The base holds a 165 kg six-axis robot to the floor and houses its cables. Heights count from the floor, distances from the vertical waist axis. Four M16 anchors stand on a 260 mm square. The waist reducer's fixed output, 150 mm across with nine M10 threads on a 118 mm circle, sits at height 66 and is bolted from below. Round it turns a neck of 277 mm, under a turret whose underside is at 179. A 40 mm cable sleeve with a 74 × 4 mm flange passes up the axis. A 318 × 132 mm connector plate closes the rear, 265 back and centred at height 83; a 288 mm disc closes the underside. A dowel with a 6 mm shank clocks the reducer's output at radius 59, 20° left of straight ahead, and its grease leaves at radius 43, 20° to the right. M4 screws hold the sleeve (three on a 62 mm circle), a guard under the shelf (three on 118 mm), the disc (eight on 272 mm) and, inside the box, a cable strip (two, 40 mm apart at height 55); six M5 hold the plate. At the waist's zero a 3 mm gauge pin passes through the stop lug into the neck, at height 165. A stop pin with a 26 mm bush circles at radius 166, down to height 157, and must be caught at about ±171°: with 6.6 kN from the drive, and in a crash with up to 32 kN, at which the pin yields. Joint peaks are 1500 N m overturning and 1090 N m turning. Expect coolant splash; 400 a year.

The base must be a stiff seat for the reducer and a closed box for cables at once. Ductile iron, sand cast round one core, gives both in one piece, and its lug can take a blow without cracking.

A drum wall of about 8 mm stands round the neck with 3.5 mm to spare. Inside, a shelf carries the reducer in a 3 mm deep pilot. It is 18 mm thick at the bolts, and their heads lie sunk 10 mm in its underside, so none stands down into the cable room.

The drum widens behind into the connector box. The stop lug rises from the box's roof to height 176. It is 26 mm wide, so the bush meets it 9° short of the rear. A 5 mm fillet eases its foot, and the roof is 10 mm thicker below it. In a crash up to 32 kN press on its top edge, 25 mm over the roof; its foot then bears 230 MPa at most, under the 250 MPa at which a plain ductile iron such as EN-GJS-400-15 yields.

The sole between the feet is relieved by 4 mm, so only the feet bear on the floor. Anchor seats are spot-faced, leaving 26 mm of iron.

The part in CadQuery (millimetres):

```python
"""Base."""

import math
import cadquery as cq

DRAFT = 1.2
STOCK = 2.5  # left on cast faces that are machined
LEAD = 0.6  # lead-in chamfer
DRILL_POINT = 118
PITCH = {4: 0.7, 5: 0.8, 10: 1.5, 12: 1.5}  # M12 is a fine thread
CLEAR = {10: 11}
ZERO_D, ZERO_GUIDE, ZERO_WAY = 3, 12, 5  # at each axis's zero one gauge pin, with a diamond tip, passes a reamed hole in one link into one in the other
J1_ZERO_Z = 165
R1_OUT, R1_OUT_PCD, R1_OUT_COUNT, R1_OUT_SCREW = 150, 118, 9, 10  # output of the J1 reducer
FACE_CORD, GROOVE_W, FACE_SQUEEZE = 2, 2.7, 0.45  # O-rings under faces
FACE_RINGS = {"Small": 48, "Waist": 98}
J1_DOWEL_SHANK, J1_DOWEL_R, J1_DOWEL_ANGLE = 6, 59, 20  # a diamond pin, pressed into a link by its p6 shank, clocks that in a hole of the reducer's output
J1_OUTLET_R = 43
J1_OUTLET_ANGLE = -20
J1_OUTLET_D = 8
SLEEVE_D = 40
SLEEVE_FLANGE = (74, 4)
SLEEVE_PCD = 62
DRUM_R, DRUM_TOP, DRUM_WALL = 150, 176, 8
BASE_PARTING = 16
FOOT_TOP, SOLE_HALF, SOLE_Z = 28, 147, 4
ANCHOR, ANCHOR_R, ANCHOR_HOLE, ANCHOR_SEAT = 130, 31, 18, 32  # M16 anchors on a 260 square
EYE_X, EYE_Y, EYE_R, EYE_SEAT = 97, 164, 18, 27
SPOT_Z = FOOT_TOP - 2
BOX_X, BOX_HALF, BOX_TOP, BOX_RIM = -265, 162, 151, 16
BOX_CORNERS = [(-207, BOX_HALF), (-165, 108), (-90, 97)]
MARK_W = 26
LUG_X, LUG_NOSE, LUG_FILLET = -181, 11, 5  # the stop lug: its rear face, corner radius and the fillet at its foot; MARK_W is its width
LUG_PAD = (-192, 34, 10)  # thickens the box's roof under the lug: end, half width, height
SHELF_LOW, SHELF_Z, SHELF_BOSS, PILOT_DEPTH = 48, 66, 166, 3  # carries the J1 output
SHELF_SEAT, SHELF_BORE = 140, (18, 10)  # its underside is faced, and the heads of the output's screws lie sunk in it
BASE_EARTH = (45, 60)
PORT_Z, PORT_RIB, PORT_PLUG = 57, 11, (12, 10)  # the J1 grease outlet runs in a rib of the shelf to a plug in the drum
WEEP_D, WEEP_Z = 6, 65.5  # drains the room round the J1 reducer
LIP_R, LIP_TOP, BOTTOM_Z = 128, 22, 9  # the bottom cover lies sunk in the sole
BOTTOM_D = 288
BOTTOM_PCD = 272
STRIP_X = -162
STRIP_Z = 40
STRIP_SCREWS = [(20, 15), (-20, 15)]
PLATE_SIZE = (318, 132)
PLATE_Z = 83


def rear(x, y=0, z=0):
    """A face that looks back; a point on it reads (-y, z)."""
    return cq.Plane((x, y, z), (0, -1, 0), (-1, 0, 0))


def top(z, x=0, y=0):
    return cq.Plane((x, y, z), (1, 0, 0), (0, 0, 1))


def under(z, x=0, y=0):
    """A face that looks down; a point on it reads (x, -y)."""
    return cq.Plane((x, y, z), (1, 0, 0), (0, 0, -1))


def polar(r, angle):
    return r * math.cos(math.radians(angle)), r * math.sin(math.radians(angle))


def drum_face(angle, z):
    """A face just outside the drum that looks away from its axis."""
    return cq.Plane((*polar(DRUM_R + 1.5, angle), z), (*polar(1, angle + 90), 0), (*polar(1, angle), 0))


def circle(pcd, count, start=0):
    return [polar(pcd / 2, start + 360 * k / count) for k in range(count)]


def corners(x, y):
    return [(x, y), (-x, y), (-x, -y), (x, -y)]


def taper(length, angle=DRAFT):
    return length * math.tan(math.radians(angle))


def outline(points, radii):
    """A polygon with a radius at each corner."""
    wire = cq.Wire.makePolygon([cq.Vector(x, y, 0) for x, y in points], close=True)
    for (x, y), r in zip(points, radii):
        corner = min(wire.Vertices(), key=lambda v: math.hypot(v.X - x, v.Y - y))
        wire = wire.fillet2D(r, [corner])
    return wire


def oblong(x, y, r):
    return outline(corners(x, y), [r] * 4)


def prism(plane, wire, length, angle=0):
    """An outline drawn on a plane and raised along its normal (sunk, if length is negative), with draft."""
    if angle:
        near = wire.offset2D(-1e-3)[0]
        far = wire.offset2D(-taper(abs(length), angle))[0].moved(cq.Location((0, 0, length)))
        solid = cq.Solid.makeLoft([near, far], True)
    else:
        solid = cq.Solid.extrudeLinear(cq.Face.makeFromWires(wire), cq.Vector(0, 0, length))
    return solid.moved(cq.Location(plane))


def post(plane, r, length, angle=0, at=(0, 0)):
    """A round boss on a plane, with draft."""
    height = abs(length)
    solid = cq.Solid.makeCone(r, r - taper(height, angle), height) if angle else cq.Solid.makeCylinder(r, height)
    seat = cq.Plane(plane.toWorldCoords(at), plane.xDir, plane.zDir * math.copysign(1, length))
    return solid.moved(cq.Location(seat))


def turned(profile, plane=cq.Plane.XY(), at=(0, 0)):
    """A profile (radius, height) swung about the plane's normal."""
    solid = cq.Workplane("XZ").polyline(profile).close().revolve(360, (0, 0, 0), (0, 1, 0)).val()
    return solid.moved(cq.Location(plane) * cq.Location((*at, 0)))


def drilled(plane, points, d, depth):
    """What flat-ended holes take away."""
    return [turned([(0, 0), (d / 2, 0), (d / 2, -depth), (0, -depth)], plane, point) for point in points]


def blind(plane, points, d, depth):
    """What holes that end in a drill point take away."""
    tip = depth + taper(d / 2, 90 - DRILL_POINT / 2)
    return [turned([(0, 0), (d / 2, 0), (d / 2, -depth), (0, -tip)], plane, point) for point in points]


def tapped(plane, points, d, depth):
    """What tapped holes take away. A thread stands at its major diameter, over its tapping drill."""
    core, pilot = (d - PITCH[d]) / 2, depth + 2 * PITCH[d]
    profile = [(0, 0), (d / 2, 0), (d / 2, -depth), (core, -depth), (core, -pilot), (0, -pilot)]
    return [turned(profile, plane, point) for point in points]


def bore(plane, d, depth, lead=0):
    """What a round seat takes away, with its lead-in."""
    mouth = [(d / 2 + lead, 0), (d / 2, -lead)] if lead else [(d / 2, 0)]
    return turned([(0, 0), *mouth, (d / 2, -depth), (0, -depth)], plane)


def groove(plane, ring, depth=FACE_CORD - FACE_SQUEEZE):
    """What the groove for an O-ring under a face takes away."""
    r = FACE_RINGS[ring] / 2
    return turned([(r, 0), (r + GROOVE_W, 0), (r + GROOVE_W, -depth), (r, -depth)], plane)


def mirrored(points):
    return [(x, -y) for x, y in points]


PLATE_SCREWS = [(x * (PLATE_SIZE[0] / 2 - 7), z * (PLATE_SIZE[1] / 2 - 6)) for x in (-1, 0, 1) for z in (-1, 1)]
BOX_WINDOW = (BOX_HALF - BOX_RIM, PLATE_SIZE[1] / 2 - 13, 6)
SLEEVE_Z, J1_SCREW_Z = SHELF_LOW + SLEEVE_FLANGE[1], SHELF_LOW + SHELF_BORE[1]
OUT_HOLES = circle(R1_OUT_PCD, R1_OUT_COUNT)
BASE_HOLES = {
    "heads": drilled(under(SHELF_LOW), OUT_HOLES, *SHELF_BORE),
    "output": drilled(under(J1_SCREW_Z), OUT_HOLES, CLEAR[R1_OUT_SCREW], SHELF_Z - J1_SCREW_Z),
    "sleeve": tapped(under(SLEEVE_Z), circle(SLEEVE_PCD, 3), 4, 8),
    "guard": tapped(under(SHELF_LOW), circle(R1_OUT_PCD, 3, 60), 4, 9),
    "dowels": drilled(under(0), [(EYE_X + 3, ANCHOR), (EYE_X + 3, -ANCHOR)], 10, 14),
    "bottom": tapped(under(BOTTOM_Z), circle(BOTTOM_PCD, 8, 22.5), 4, 9),
    "J1 dowel": drilled(top(SHELF_Z), [polar(J1_DOWEL_R, J1_DOWEL_ANGLE)], J1_DOWEL_SHANK, 13),
    "J1 outlet": drilled(top(SHELF_Z), [polar(J1_OUTLET_R, J1_OUTLET_ANGLE)], J1_OUTLET_D, SHELF_Z - PORT_Z),
    "anchors": drilled(under(0), corners(ANCHOR, ANCHOR), ANCHOR_HOLE, FOOT_TOP),
    "eyes": tapped(under(0), corners(EYE_X, EYE_Y), 10, FOOT_TOP + 3.5),
    "plate": tapped(rear(BOX_X, 0, PLATE_Z), PLATE_SCREWS, 5, 12),
    "strip": tapped(rear(STRIP_X, 0, STRIP_Z), STRIP_SCREWS, 4, 10),
    "earth": tapped(rear(STRIP_X, 0, STRIP_Z), [BASE_EARTH], 4, 10),
}
PORT, WEEP = drum_face(J1_OUTLET_ANGLE, PORT_Z), drum_face(-J1_OUTLET_ANGLE, WEEP_Z)
ZERO_WALL = DRUM_WALL - DRUM_R - LUG_X
BASE_JIG = {
    "passage": blind(PORT, [(0, 0)], PORT_PLUG[0] - PITCH[PORT_PLUG[0]], DRUM_R - J1_OUTLET_R + J1_OUTLET_D / 2),
    "plug": tapped(PORT, [(0, 0)], PORT_PLUG[0], PORT_PLUG[1] + 3),
    "weep": drilled(WEEP, [(0, 0)], WEEP_D, 2 * DRUM_WALL),
    # through a thick wall, from the face that the pin enters: a wider way, then the reamed guide
    "zero way": blind(rear(LUG_X - 1, 0, J1_ZERO_Z), [(0, 0)], ZERO_WAY, ZERO_WALL - ZERO_GUIDE + 1),
    "zero": drilled(rear(LUG_X + ZERO_WALL - ZERO_GUIDE, 0, J1_ZERO_Z), [(0, 0)], ZERO_D, ZERO_GUIDE + 2),
}
BASE_GROOVES = {"J1 output": groove(top(SHELF_Z), "Waist"), "waist sleeve": groove(under(SLEEVE_Z), "Small")}
BOX_POINTS = [*STRIP_SCREWS, BASE_EARTH]
BASE_SPOTS = {
    "anchors": drilled(top(FOOT_TOP + 1), corners(ANCHOR, ANCHOR), ANCHOR_SEAT, FOOT_TOP + 1 - SPOT_Z),
    "eyes": drilled(top(FOOT_TOP + 1), corners(EYE_X, EYE_Y), EYE_SEAT, FOOT_TOP + 1 - SPOT_Z),
    "box": drilled(rear(STRIP_X - 2 * STOCK, 0, STRIP_Z), BOX_POINTS, 16, 2 * STOCK),
}
BASE_SEATS = {
    "bottom": bore(under(0), BOTTOM_D + 2, BOTTOM_Z),
    "underside": bore(under(SHELF_LOW - 2 * STOCK), SHELF_SEAT, 2 * STOCK),
    "flange": bore(under(SHELF_LOW), SLEEVE_FLANGE[0] + 1, SLEEVE_FLANGE[1]),
    "sleeve": bore(under(SLEEVE_Z), SLEEVE_D, SHELF_Z - SLEEVE_Z, LEAD),
    "boss": bore(top(SHELF_Z + PILOT_DEPTH + STOCK), SHELF_BOSS + 6, STOCK),
    "pilot": bore(top(SHELF_Z + PILOT_DEPTH), R1_OUT, PILOT_DEPTH, LEAD),
}


def box_plan(inset=0, x=BOX_X - 12):
    side = [(x, BOX_HALF - inset), *((a - inset / 2, b - inset) for a, b in BOX_CORNERS)]
    return outline(mirrored(side) + side[::-1], [6, 14, 30, 6, 6, 30, 14, 6])


def at_drum(edge):
    """Whether an edge lies where the connector box meets the drum."""
    middle = edge.Center()
    ends = (edge.startPoint(), edge.endPoint())
    return middle.x < 0 and FOOT_TOP < middle.z < DRUM_TOP and all(math.hypot(p.x, p.y) < DRUM_R + 3 for p in ends)


def base_body():
    parting = top(BASE_PARTING)
    feet = (
        cq.Sketch()
        .push(corners(ANCHOR, ANCHOR)).circle(ANCHOR_R).reset()
        .push(corners(EYE_X, EYE_Y)).circle(EYE_R).reset()
        .push(corners(EYE_X + 2, ANCHOR + 10)).face(oblong(EYE_R - 1, 22, 3)).reset()
        .clean()
    )

    # connector box, its rear face with draft to both sides of the parting
    size, back = 700, BOX_X - 2 * STOCK - 0.5
    behind = (
        cq.Workplane("XZ")
        .polyline([
            (back + taper(size), BASE_PARTING - size), (back, BASE_PARTING), (back + taper(size), BASE_PARTING + size),
            (back - size, BASE_PARTING + size), (back - size, BASE_PARTING - size),
        ])
        .close()
        .extrude(size, both=True)
    )
    body = (
        cq.Workplane(obj=prism(parting, box_plan(), BOX_TOP - BASE_PARTING, DRAFT))
        .faces(">Z").edges().fillet(3)
        .cut(behind)
    )

    # drum
    body = body.union(post(parting, DRUM_R + 2, DRUM_TOP + STOCK - BASE_PARTING, 1))
    body = body.edges().filter(at_drum).fillet(6)
    body = body.union(post(parting, DRUM_R + 2, SOLE_Z - BASE_PARTING, 2))

    # sole and feet
    for wire, low in [(oblong(SOLE_HALF, SOLE_HALF, 30), SOLE_Z), *((foot.outerWire(), -STOCK) for foot in feet.faces().vals())]:
        body = body.union(prism(parting, wire, FOOT_TOP - BASE_PARTING, 2))
        body = body.union(prism(parting, wire, low - BASE_PARTING, 2))

    # stop lug, with a fillet along the box's roof and up the drum
    body = body.union(prism(top(BOX_TOP - 2, LUG_X + 25), oblong(25, MARK_W / 2, LUG_NOSE), DRUM_TOP + STOCK + 2 - BOX_TOP, DRAFT))
    half = MARK_W / 2 + 1
    on_roof = cq.selectors.BoxSelector((LUG_X - 1, -half, BOX_TOP - 1), (-DRUM_R + 10, half, BOX_TOP + 1))
    on_drum = cq.selectors.BoxSelector((-DRUM_R - 10, -half, BOX_TOP - 1), (-DRUM_R + 10, half, DRUM_TOP))
    return body.edges(on_roof + on_drum).fillet(LUG_FILLET)


def base_room():
    """Reducer room over the shelf, cable room under it and the connector box, out to the core prints."""
    inner = DRUM_R - DRUM_WALL
    room = (
        cq.Workplane(obj=prism(top(BASE_PARTING + DRUM_WALL), box_plan(DRUM_WALL + 2, BOX_X + 18), BOX_TOP - BASE_PARTING - 2 * DRUM_WALL))
        .cut(post(top(SHELF_LOW), DRUM_R + 1, DRUM_TOP))
        .cut(prism(under(BOX_TOP - DRUM_WALL, -DRUM_R), oblong(-DRUM_R - LUG_PAD[0], LUG_PAD[1], 20), LUG_PAD[2], 40))
    )
    for point in BOX_POINTS:
        room = room.cut(post(rear(STRIP_X - STOCK, 0, STRIP_Z), 6, -30, -3, point))
    profile = [
        (0, -30), (LIP_R - 2, -30), (LIP_R, SOLE_Z), (LIP_R, LIP_TOP - 2), (inner - 4, LIP_TOP + 4), (inner - 4, SHELF_LOW - 6),
        (inner - 10, SHELF_LOW + 2), (SHELF_BOSS / 2, SHELF_LOW + 2), (SHELF_BOSS / 2 - 8, SHELF_LOW - STOCK),
        (SLEEVE_FLANGE[0] / 2 - STOCK, SHELF_LOW - STOCK), (SLEEVE_FLANGE[0] / 2 - STOCK, SLEEVE_Z - STOCK), (SLEEVE_D / 2 - STOCK, SLEEVE_Z - STOCK),
        (SLEEVE_D / 2 - STOCK, SHELF_Z + STOCK), (R1_OUT / 2 - STOCK, SHELF_Z + STOCK), (R1_OUT / 2 - STOCK, SHELF_Z + PILOT_DEPTH + STOCK),
        (SHELF_BOSS / 2, SHELF_Z + PILOT_DEPTH + STOCK), (SHELF_BOSS / 2 + 8, SHELF_Z - 4), (inner - 6, SHELF_Z - 4), (inner, SHELF_Z + 2),
        (inner, DRUM_TOP + 6), (inner - 2, DRUM_TOP + 36), (0, DRUM_TOP + 36),
    ]
    return (
        room
        .union(prism(rear(BOX_X + 20, 0, PLATE_Z), oblong(*BOX_WINDOW), 50))
        .union(turned(profile))
        .cut(post(PORT, PORT_RIB, R1_OUT / 2 - DRUM_R))
    )


# the casting, faced underneath, on top and at the rear
faced = cq.Workplane("XY", origin=(BOX_X, 0, 0)).box(700, 700, DRUM_TOP, centered=(False, True, False))
base = base_body().cut(base_room()).intersect(faced).val()

for tools in [
    [spot for spots in BASE_SPOTS.values() for spot in spots],
    BASE_SEATS.values(),
    BASE_GROOVES.values(),
    [hole for holes in BASE_HOLES.values() for hole in holes],
    *BASE_JIG.values(),
]:
    base = base.cut(*tools).clean()

result = cq.Workplane(obj=base)
```
